Base of a pool-cleaning robot whose hull floods. Datum: x rearwards from the wheel axis, y from the middle, z from the pool floor, in mm; both sides are alike.
- Wheel axles: 20 steel, x 0, z 82.5, from y 102 outwards; 350 N at y 170.
- Side frames: screws at x/z 14/26, 66/25, 14/122, 60/124, seats at y 111.
- Idler race, bore 8: x 115.7, z 75.5, from y 100.5.
- Gear bush, bore 26.4: x 41.4, z 64.9, from y 103.7.
- Motor box: x/y 172/48 and 278/32, z 19; lowered in with its drive shafts, 8 thick, at x 185, z 56.
- Rollers 44 × 14: x 229, y 86, z 22, pins 5.
- Basket: x 9 to 144, 151 to 185 wide, foot at z 21.5, lifts out; inlet x 54 to 87, y ±65.
- Front shell: 17/84/128 and −2.5/45/142. Skirts: 146/134/102 and 212/119/62. Rear panel: 312/30/34.
- Brush support: screws at z 44 and 72. Lid catch: y 11, z 112.
- Under the floor: guide strip, screws at x 99, y 0 and ±80; drain flap, peg holes 4 at x 113, y 0 and ±50.
- Lifted water must drain. Sun, chlorine; 20,000 a year.

One piece has to hold the inner gear bearings and both axles, so I mould it in ASA, which stands the sun, with slides for the front, sides and rear. The floor is 3 mm. The walls in front of the basket and beside it taper from 4 mm at the foot to 2.7 mm at the top, which gives the deep core its draft.

Each axle lies in a channel open to the front and about 43 mm long. The wheel's moment, 350 N × 25 mm = 9 N m at the channel's mouth, thus spreads along a wing instead of bending a wall. Moulded stubs carry the steel race and the keyed gear bush, so no gear turns on ASA.

The posts for shell, skirts and motor box are hollow from below, so short screws reach high seats. Ribs guide the basket down over a raised inlet throat. Hoods enclose the rollers, and three openings behind the inlet drain the hull.

The model, in FreeCAD:

```python
"""Chassis."""

import math
import FreeCAD as App
import Part
from FreeCAD import Vector

FAR = 400  # reach of cutters
SKIN, WALL, SEAM = 3, 2.5, 0.3
DRAFT, FIT_DRAFT = 0.7, 0.6  # on walls; on journals and their seats
DECK = [(-78, 50), (-77, 75), (-75, 96), (-69, 114), (-58, 129), (-43, 141), (-26, 147), (-5, 148), (20, 148), (45, 148), (70, 148), (95, 148)]
ARCH = [(-79.5, 50), (-78.5, 75), (-77, 100), (-74, 124), (-64, 147), (-47, 162), (-24, 169), (2, 172), (28, 168), (51, 158), (73, 145), (96, 134)]
ARCH_FROM, ARCH_TO, SHELL_END, DECK_Z = 107, 144, 85, 148
WHEEL_R = 82.5
AXLE = (0, WHEEL_R)
AXLE_D = 20
AXLE_IN = 102
BRUSH = (-45, 44)
SUPPORT_HALF, SUPPORT_SCREW_Z, SUPPORT_SEAT = 5, 72, -9
ROLLER = (229, 22)
ROLLER_Y = 86
ROLLER_W = 14
ROLLER_PIN = 5
MODULE = 1.5
INNER_GEARS = 104
PINION_T = 22
IDLER_T = 74
CLUSTER_T = 26
SMALL_T = 15
HUB_T = 45
MOTOR, CLUSTER_ANGLE = (185, 56), -23
GEAR_STUB_D, RACE_D, RACE_L, RACE_IN = 8, 10, 12, 3.5  # an idler runs on a steel race, which starts RACE_IN before its teeth
CLUSTER_BUSH_D, CLUSTER_BUSH_BORE, CLUSTER_BUSH_L, BUSH_NOTCH = 30, 26.4, 8, (3, 2)
FLOOR_Z = 12
FLOOR_TOP = 15
FRONT_X = 1.5
SIDE_Y = 99
SIDE_END = 132
FRAME_IN = 145
TUB_END, TUB_TOP, GUIDE_TOP = 236, 120, 140
FRAME_POSTS, FRAME_SEAT = [(14, 26), (66, 25), (14, 122), (60, 124)], 111
SHELL_POST, SHELL_LUG = (17, 84, 128), (-2.5, 45, 142)
SKIRT_POSTS = [(146, 134, 102), (212, 119, 62)]
PANEL_LUG = (312, 30, 34)
INLET, INLET_HALF, THROAT_TOP = (54, 87), 65, 36
GUIDE_X, GUIDE_SCREWS, DRAIN_X, FLAP_PEGS, FLAP_OPENING = 99, (-80, 0, 80), 113, (-50, 0, 50), (7, 34)
CATCH_X = -8.9
CATCH_Z = 112
CATCH_SCREW_Y = 11
BASKET = [(9, 75.5, 45), (144, 92.5, 12)]  # right half of its top
BASKET_Z = 21.5
BASKET_TOP = 186
BASKET_DRAFT = 0.55
BOX_HALF = 74
BOX_Z = 19
BOX_FEET = [(172, 48), (278, 32)]
PILOT, CLEAR, BOSS = 2.8, 3.9, 7.4
SMALL_PILOT = 2.3
SMALL_BOSS = 6.2
X, Y, Z = Vector(1, 0, 0), Vector(0, 1, 0), Vector(0, 0, 1)


def polar(r, angle):
    return r * math.cos(math.radians(angle)), r * math.sin(math.radians(angle))


def slope(angle):
    return math.tan(math.radians(angle))


def blend(rows, t):
    """The row at t (0 to len - 1) on the cubic B-spline that the rows control; it passes through the first and the last."""
    beyond = lambda a, b: tuple(2 * p - q for p, q in zip(a, b))
    rows = [beyond(rows[0], rows[1]), *rows, beyond(rows[-1], rows[-2])]
    k = max(min(int(t), len(rows) - 4), 0)
    u = t - k
    weights = ((1 - u) ** 3, 3 * u ** 3 - 6 * u * u + 4, -3 * u ** 3 + 3 * u * u + 3 * u + 1, u ** 3)
    return [sum(w * v for w, v in zip(weights, column)) / 6 for column in zip(*rows[k:k + 4])]


def spline(points, **options):
    """An edge that runs smoothly through the points."""
    curve = Part.BSplineCurve()
    curve.interpolate(Points=points, **options)
    return curve.toShape()


def line(a, b):
    return Part.LineSegment(a, b).toShape()


def shell_profile(y, depth):
    """Points of the front shell's side profile at y, depth under its face."""
    def point(t, across):
        u = min(max((abs(across) - ARCH_FROM) / (ARCH_TO - ARCH_FROM), 0), 1) ** 1.5
        rise = u * u * (3 - 2 * u)
        (x, z), (ax, az) = blend(DECK, t), blend(ARCH, t)
        return Vector(x + (ax - x) * rise, across, z + (az - z) * rise)
    normal = lambda t: (point(t + 0.05, y) - point(t - 0.05, y)).cross(point(t, y + 0.5) - point(t, y - 0.5)).normalize()
    return [point(k / 2, y) - normal(k / 2) * depth for k in range(2 * len(DECK) - 1)]


def under_shell(depth=0.0):
    """The solid that lies depth under the front shell's face."""
    wires = []
    for y in range(-168, 169, 6):
        points = shell_profile(y, depth)
        first, last = points[0], points[-1]
        corners = [last, Vector(last.x, last.y, 40 - depth), Vector(first.x, first.y, 40 - depth), first]
        wires.append(Part.Wire([spline(points, Parameters=[float(k) for k in range(len(points))]),
                                *(line(a, b) for a, b in zip(corners, corners[1:]))]))
    return Part.makeLoft(wires, True, False, False, 8)


def outline(points):
    """A face through plane points. (u, v, r) is a rounded corner, and a list among them a smooth curve through its points."""
    spot = lambda p, end: Vector(*(p[end] if isinstance(p, list) else p)[:2])
    runs = []
    for before, p, after in zip(points[-1:] + points[:-1], points, points[1:] + points[:1]):
        if isinstance(p, list):
            runs.append((spot(p, 0), spot(p, -1), spline([Vector(*q) for q in p])))
        elif len(p) > 2 and p[2]:
            corner = spot(p, 0)
            a, b = (spot(before, -1) - corner).normalize(), (spot(after, 0) - corner).normalize()
            half = math.acos(a.dot(b)) / 2
            start, end = (corner + way * (p[2] / math.tan(half)) for way in (a, b))
            middle = corner + (a + b).normalize() * (p[2] / math.sin(half) - p[2])
            runs.append((start, end, Part.Arc(start, middle, end).toShape()))
        else:
            runs.append((spot(p, 0), spot(p, 0), None))
    edges = []
    for (_, end, curve), (start, _, _) in zip(runs, runs[1:] + runs[:1]):
        edges += [curve] if curve else []
        edges += [line(end, start)] if (end - start).Length > 1e-6 else []
    return Part.Face(Part.Wire(edges))


def rect(u0, u1, v0, v1, r=0):
    return [(u0, v0, r), (u1, v0, r), (u1, v1, r), (u0, v1, r)]


def grown(points, by):
    """The points of a convex outline (u, v, r) with its sides moved out."""
    moved = []
    for before, p, after in zip(points[-1:] + points[:-1], points, points[1:] + points[:1]):
        corner = Vector(*p[:2])
        a, b = (Vector(*before[:2]) - corner).normalize(), (Vector(*after[:2]) - corner).normalize()
        half = math.acos(a.dot(b)) / 2
        corner = corner - (a + b).normalize() * (by / math.sin(half))
        moved.append((corner.x, corner.y, p[2] + by if p[2] else 0))
    return moved


def tapered(points, z0, z1, angle=DRAFT):
    """The convex outline drawn from z0 to z1, narrowing by the draft angle."""
    end = grown(points, -abs(z1 - z0) * slope(angle))
    return Part.makeLoft([outline(points).OuterWire.translated(Z * z0), outline(end).OuterWire.translated(Z * z1)], True, True)


def tapered_x(points, x0, x1, angle=DRAFT):
    """The convex front outline (y, z) drawn from x0 to x1, narrowing by the draft angle."""
    end = grown(points, -abs(x1 - x0) * slope(angle))
    wires = [outline(p).OuterWire.rotated(Vector(), Vector(1, 1, 1), 120).translated(X * x) for p, x in ((points, x0), (end, x1))]
    return Part.makeLoft(wires, True, True)


def cone(at, way, d, length, angle=DRAFT):
    """A boss or core of diameter d at its start, narrowing by the draft angle."""
    return Part.makeCone(d / 2, d / 2 - length * slope(angle), length, Vector(at), way)


def rod(at, way, d, length):
    return Part.makeCylinder(d / 2, length, Vector(at), way)


def journal(at, way, d, length):
    """A journal or its seat, with the least draft."""
    return cone(at, way, d, length, FIT_DRAFT)


def pairs(*solids):
    """Each solid and its mirror image on the other side."""
    return [s for solid in solids for s in (solid, solid.mirror(Vector(), Y))]


def side_at(place, y):
    return Vector(place[0], y, place[1])


def across(points, y0=-FAR, y1=FAR):
    """A side outline (x, z) drawn out from y0 to y1."""
    return outline(points).rotated(Vector(), X, 90).translated(Y * y0).extrude(Y * (y1 - y0))


def along(points, x0=-FAR, x1=FAR):
    """A front outline (y, z) drawn out from x0 to x1."""
    return outline(points).rotated(Vector(), Vector(1, 1, 1), 120).translated(X * x0).extrude(X * (x1 - x0))


def upright(points, z0=-FAR, z1=FAR):
    """A plan outline (x, y) drawn out from z0 to z1."""
    return outline(points).translated(Z * z0).extrude(Z * (z1 - z0))


def block(x0, x1, y0, y1, z0, z1):
    return Part.makeBox(x1 - x0, abs(y1 - y0), z1 - z0, Vector(x0, min(y0, y1), z0))


def both_sides(points):
    """A plan outline from its right half."""
    flip = lambda p: [flip(q) for q in reversed(p)] if isinstance(p, list) else (p[0], -p[1], *p[2:])
    return [*points, *flip(points)]


def centres(a, b):
    return MODULE * (a + b) / 2


def meeting(p, to_p, q, to_q):
    """The point at these distances from p and q, on the left of the way from p to q."""
    span = math.dist(p, q)
    turn = math.degrees(math.atan2(q[1] - p[1], q[0] - p[0]) + math.acos((to_p ** 2 + span ** 2 - to_q ** 2) / (2 * to_p * span)))
    return tuple(a + b for a, b in zip(p, polar(to_p, turn)))


CLUSTER = tuple(a + b for a, b in zip(AXLE, polar(centres(HUB_T, SMALL_T), CLUSTER_ANGLE)))
IDLER = meeting(CLUSTER, centres(CLUSTER_T, IDLER_T), MOTOR, centres(IDLER_T, PINION_T))


def floor_edge(half, rear, n, mid, xs):
    return [(x, half * (1 - ((x - mid) / (rear - mid)) ** n) ** (1 / n)) for x in xs]


def hollow_post(x, y, top, wall=0.0):
    """A post that takes its screw from below; with wall, its outside."""
    return cone((x, y, top - 3 + 3 * bool(wall)), -Z, 8.4 + 2 * wall, top - FLOOR_Z - (1 if wall else 2), -0.6)


def roller_well(wall=0.0):
    """The room for a roller; with wall, its hood."""
    r, half = ROLLER[1] + 2 + wall, ROLLER_W / 2 + 1 + wall
    foot = FLOOR_Z + (1 if wall else -1)
    side = across([(ROLLER[0] - r - 0.3, foot), (ROLLER[0] - r, ROLLER[1] + r, r - 1), (ROLLER[0] + r, ROLLER[1] + r, r - 1),
                   (ROLLER[0] + r + 0.3, foot)], 0, FAR)
    return side.common(along([(ROLLER_Y - half - 0.2, 0), (ROLLER_Y - half + 0.5, 60), (ROLLER_Y + half - 0.5, 60), (ROLLER_Y + half + 0.2, 0)]))


def throat(wall=0.0):
    return tapered(rect(INLET[0] - wall, INLET[1] + wall, -INLET_HALF - wall, INLET_HALF + wall, 3 + wall),
                   FLOOR_Z + (1 if wall else -1), THROAT_TOP + (not wall))


def floor_plan():
    """The floor's right half: behind the side frame, inside the skirt, and inside the rear panel."""
    skirt = floor_edge(158.45, 286.4, 2.7, SHELL_END, (86, 115, 145, 175, 205, 230, 245, 255, 262.5))
    tail = floor_edge(101.9, 309.2, 3.45, 185, (263.5, 275, 288, 298, 304, 307, 308.5, 309.1))
    return [(FRONT_X, FRAME_IN - SEAM), (skirt[0][0], FRAME_IN - SEAM), skirt, tail]


def basket_guides():
    """Ribs that the basket slides down between."""
    ribs = [tapered(rect(FRONT_X + 2, 16, 19, 21.6), FLOOR_TOP - 1, GUIDE_TOP - 40, 0.5), tapered(rect(136, 148, 49, 51.2), FLOOR_TOP - 1, 60, 0.5),
            *[tapered(rect(x - 1.6, x + 1.6, 72, SIDE_Y - 0.5), FLOOR_TOP - 1, GUIDE_TOP - 20, 0.5) for x in (76, 122)]]
    return pairs(*[rib.cut(basket_room(-SEAM, BASKET_Z)) for rib in ribs])


def chassis_posts():
    return [SHELL_POST, *SKIRT_POSTS, *[(x, y, BOX_Z) for x, y in BOX_FEET]]


def roller_pin_hole():
    return rod(side_at(ROLLER, ROLLER_Y - 12), Y, ROLLER_PIN - 0.04, SIDE_Y - ROLLER_Y + 13)


def axle_channel():
    """The seat of a wheel's axle, open to the front, with a rib for its inner end."""
    (x, z), r = AXLE, AXLE_D / 2 + 0.1
    seat = across([(x - 6, z - r - 0.07), (x + r, z - r + 0.1, r - 0.05), (x + r, z + r - 0.1, r - 0.05), (x - 6, z + r + 0.07)],
                  SIDE_Y, FRAME_IN - SEAM)
    return seat.cut(tapered_x(rect(SIDE_Y - 1, AXLE_IN - SEAM, z - 1, z + 1), x + r, FRONT_X))


def front_holes():
    return [rod((SUPPORT_SEAT, 0, SUPPORT_SCREW_Z), X, PILOT, 11.8), rod((FRONT_X - 1, 0, BRUSH[1]), X, CLEAR, 5),
            *pairs(rod((CATCH_X, CATCH_SCREW_Y, CATCH_Z), X, SMALL_PILOT, 10.5), axle_channel())]


def race_stub(place, seat):
    """Centres an idler's race, which the screw clamps on its seat."""
    return journal(side_at(place, seat), Y, GEAR_STUB_D - 0.06, RACE_L - 0.2)


def bush_lug(r0, r1, y0, y1):
    """Keys a bush of the cluster gear by a notch."""
    (x, z), half = CLUSTER, BUSH_NOTCH[0] / 2 - 0.1
    return block(x + r0, x + r1, y0, y1, z - half, z + half)


def basket_room(depth, foot):
    return tapered(grown(both_sides(BASKET), -depth), BASKET_TOP, foot, BASKET_DRAFT)


top, (lug_x, lug_y, lug_z), (ear_x, ear_y, ear_z) = DECK_Z - SKIN, SHELL_LUG, PANEL_LUG
chassis = upright(both_sides(floor_plan()), FLOOR_Z, FLOOR_TOP)
chassis = chassis.cut(pairs(along([(SIDE_Y, FLOOR_TOP), (170, FLOOR_TOP - 0.75), (170, 20), (SIDE_Y, 20)])))  # draft for the side slides
# front wall, side walls, wings behind the brush, and the low walls beside the motor box with a slot for each shaft
chassis = chassis.fuse([across([(FRONT_X, FLOOR_Z), (FRONT_X + 4, FLOOR_Z), (FRONT_X + 2.7, top), (FRONT_X, top)], -SIDE_Y, SIDE_Y)])
chassis = chassis.fuse(pairs(
    along([(SIDE_Y, FLOOR_Z), (SIDE_Y - 4, FLOOR_Z), (SIDE_Y - 2.7, top), (SIDE_Y, top)], FRONT_X, SIDE_END),
    upright([(FRONT_X, SIDE_Y), (FRONT_X + 3.5, SIDE_Y), (FRONT_X + 3, FRAME_IN - SEAM), (FRONT_X, FRAME_IN - SEAM)], FLOOR_Z, top),
    along([(SIDE_Y + 0.4, FLOOR_Z), (SIDE_Y - 4, FLOOR_Z), (SIDE_Y - 3, TUB_TOP), (SIDE_Y - 0.6, TUB_TOP)], SIDE_END, TUB_END)))
crest = across([(FRONT_X, top - 1), (FRONT_X + 3, top - 1), (FRONT_X + 2.6, 175), (FRONT_X + 0.4, 175)], 117, FRAME_IN - SEAM)
chassis = chassis.fuse(pairs(*crest.common(under_shell(SKIN + SEAM)).Solids))  # shuts the wheel arches against the pump's suction
chassis = chassis.removeSplitter()
chassis = chassis.cut(pairs(across([(MOTOR[0] - 6, TUB_TOP + 1), (MOTOR[0] - 5, MOTOR[1] - 5, 4.5), (MOTOR[0] + 5, MOTOR[1] - 5, 4.5),
                                    (MOTOR[0] + 6, TUB_TOP + 1)], BOX_HALF, FRAME_IN)))
# gear stubs, and seats of the side frames
race_seat, bush_seat = INNER_GEARS - RACE_IN, INNER_GEARS - SEAM
chassis = chassis.fuse(pairs(
    cone(side_at(IDLER, SIDE_Y), Y, RACE_D + 3, race_seat - SIDE_Y), race_stub(IDLER, race_seat),
    cone(side_at(CLUSTER, SIDE_Y), Y, CLUSTER_BUSH_D + 1.6, bush_seat - SIDE_Y),
    journal(side_at(CLUSTER, bush_seat), Y, CLUSTER_BUSH_BORE + 0.09, CLUSTER_BUSH_L),
    bush_lug(CLUSTER_BUSH_BORE / 2 - 1, CLUSTER_BUSH_D / 2 - 0.3, bush_seat, bush_seat + BUSH_NOTCH[1] - 0.2),
    *[cone(side_at(p, FRAME_SEAT), -Y, BOSS, FRAME_SEAT - SIDE_Y, -DRAFT) for p in FRAME_POSTS]))
chassis = chassis.cut(pairs(cone(side_at(CLUSTER, SIDE_Y), Y, CLUSTER_BUSH_BORE - 4, 20, -DRAFT),
                            *[rod(side_at(p, SIDE_Y - 0.5), Y, PILOT, 20) for p in (IDLER, *FRAME_POSTS)]))
# each wing bulges round the channel of an axle, and two lips reach past its middle
r, wing = AXLE_D / 2 + 3.3, FRAME_IN - SEAM - SIDE_Y
chassis = chassis.fuse(pairs(
    cone(side_at(AXLE, SIDE_Y), Y, 2 * r, wing).common(block(FRONT_X, FAR, 0, FAR, 0, FAR)),
    tapered_x(rect(SIDE_Y, SIDE_Y + wing, WHEEL_R - r + 0.3, WHEEL_R + r - 0.3), FRONT_X, AXLE[0] - 4)))
# front face: seats of the centre support, the catch and the front shell
chassis = chassis.fuse([cone((SUPPORT_SEAT, 0, SUPPORT_SCREW_Z), X, BOSS, FRONT_X - SUPPORT_SEAT, -DRAFT),
                        *pairs(cone((CATCH_X, CATCH_SCREW_Y, CATCH_Z), X, SMALL_BOSS, FRONT_X - CATCH_X, -DRAFT))])
chassis = chassis.fuse(pairs(
    block(FRONT_X - 2, FRONT_X, SUPPORT_HALF + 0.2, SUPPORT_HALF + 2.2, 28, 60),
    upright([(FRONT_X, lug_y - 3.7), (lug_x - 3.6, lug_y - 3.6, 3.4), (lug_x - 3.6, lug_y + 3.6, 3.4), (FRONT_X, lug_y + 3.7)],
            lug_z - 13, lug_z)))
chassis = chassis.removeSplitter()
chassis = chassis.cut([*front_holes(), *pairs(rod(SHELL_LUG, -Z, PILOT, 11.5), block(-8, 8, lug_y - 7, lug_y + 7, lug_z, top + 1))])
# floor: inlet throat, roller hoods, posts, rests of the basket, and lugs for the rear panel
chassis = chassis.fuse([throat(WALL), *pairs(roller_well(WALL), *[hollow_post(*p, 2) for p in chassis_posts()]),
                        *[cone((GUIDE_X, y, BASKET_Z), -Z, SMALL_BOSS, 8, -DRAFT) for y in GUIDE_SCREWS]])
chassis = chassis.fuse([*basket_guides(), *pairs(tapered(rect(22, 46, 39, 41), FLOOR_TOP - 1, BASKET_Z))])
chassis = chassis.fuse(pairs(
    across([(ear_x - 11.4, FLOOR_Z), (ear_x - 11, ear_z + 7), (ear_x - 8, ear_z + 7), (ear_x - 8, FLOOR_Z)], ear_y - 7, ear_y + 7),
    cone(PANEL_LUG, -X, BOSS, 8, -DRAFT)))
chassis = chassis.removeSplitter()
chassis = chassis.cut([throat(), *pairs(roller_well(), rod(PANEL_LUG, -X, PILOT, 12), roller_pin_hole()),
                       *[rod((GUIDE_X, y, FLOOR_Z), Z, SMALL_PILOT, 8) for y in GUIDE_SCREWS]])
chassis = chassis.cut(pairs(*[hollow_post(*p) for p in chassis_posts()], *[rod(Vector(p) + Z, -Z, CLEAR, 5) for p in chassis_posts()]))
# drain openings, and holes for the pegs of their flap
chassis = chassis.cut([*[upright(rect(DRAIN_X + FLAP_OPENING[0], DRAIN_X + FLAP_OPENING[1], y - 13.5, y + 13.5, 3), FLOOR_Z, FLOOR_TOP)
                         for y in (-31, 0, 31)],
                       *[rod((DRAIN_X, y, FLOOR_Z), Z, 4, FLOOR_TOP - FLOOR_Z) for y in FLAP_PEGS]])

result = chassis.removeSplitter()
Part.show(result)
```
